- Axle of a gauge's peak pointer. It turns inside the reset knob's hollow stem, with just enough friction to hold the peak and to follow the knob.
- Datum: the stem's lower face, heights positive upward.
- Stem: 2.00 mm bore up to 2.2 mm, 2.6 mm bore above that.
- A 2.5 mm steel ball presses the axle down with 0.078 N. Its lowest point is at 2.6 mm.
- Friction torque: 0.03 N mm at most, since more would falsify the hardness reading.
- Pointer: 0.1 mm aluminium with a 1.3 mm hole, upper face at -0.55 mm. It weighs under 0.01 g and must sit square and not slip. It is held below the stem while the axle is fitted.
- Another pointer's hub turns below, up to -1.55 mm.
- 10 to 40 °C. We need 3,000 a year.

The friction must come from one known place. A 2.4 mm collar, 0.4 mm thick, rests on the step between the stem's two bores. It rubs at a mean radius of 1.1 mm: 0.078 N x 0.2 x 1.1 mm = 0.017 N mm, about half the limit. The top is flat, so the ball touches it only at the centre and adds almost nothing.

The journal is 1.97 mm, a free fit in the bore, and the stem guides it over 2.2 mm so that the pointer doesn't wobble. It reaches 0.55 mm below the stem and ends in a shoulder for the pointer.

A sheet 0.1 mm thick can't hold a press fit. The axle's tail passes through its hole and is staked to a 1.9 mm rim, which clamps the sheet against the shoulder. The rim ends 0.6 mm above the other hub. I turn the axle from C260 brass, which spreads without cracking.

The model, in OpenSCAD:

```openscad
// Drag arbor. z = 0 is the shoulder for the pointer, 0.55 mm below the stem's lower face; z points up.

$fn = 96;

PLAY = 0.03;
DIAL_T = 0.6;
DIAL_Z = 19;
RIM_H = 0.3;
RIM_W = 0.3;
STAKE_PLAY = 0.2;
WINDOW_T = 1.2;
WINDOW_H = 5;
GROMMET_PROUD = 0.15;
HEAD_T = 0.4;
DRAG_Z = 22.3;
DRAG_T = 0.1;
DRAG_STUB = 1.3;
DRAG_BEARING = 2;
DRAG_BEARING_L = 2.2;
DRAG_COLLAR = 2.4;
DRAG_COLLAR_T = 0.4;
WINDOW_Z = DIAL_Z + DIAL_T;
WINDOW_TOP = WINDOW_Z + WINDOW_H;
HEAD_Z = WINDOW_TOP - WINDOW_T - GROMMET_PROUD - HEAD_T;
DRAG_ARBOR_L = HEAD_Z + DRAG_BEARING_L - DRAG_Z;

// A body of revolution about z, from the (diameter, z) corners of its section.
module turned(corners) {
    rotate_extrude()
        polygon([for (c = corners) [c[0] / 2, c[1]]]);
}

// The corners of a tail that hangs from z = 0 through a hole d in a wall t: staked to fill it and form a rim, or as turned, slim and of the same volume.
function tail(d, bore, t, rim_h, staked) =
    let (
        rim = d + 2 * RIM_W,
        slim = d - STAKE_PLAY,
        end = -(rim_h * (rim * rim - bore * bore) + t * (d * d - bore * bore))
            / (slim * slim - bore * bore)
    )
    staked
        ? [[bore, -t - rim_h], [rim, -t - rim_h], [rim, -t], [d, -t], [d, 0]]
        : [[bore, end], [slim, end], [slim, 0]];

staked = true;

journal = DRAG_BEARING - PLAY;
top = DRAG_ARBOR_L + DRAG_COLLAR_T;

turned(concat(
    tail(DRAG_STUB, 0, DRAG_T, RIM_H, staked),
    [
        [journal, 0],
        [journal, DRAG_ARBOR_L],
        [DRAG_COLLAR, DRAG_ARBOR_L],
        [DRAG_COLLAR, top],
        [0, top]
    ]
));
```
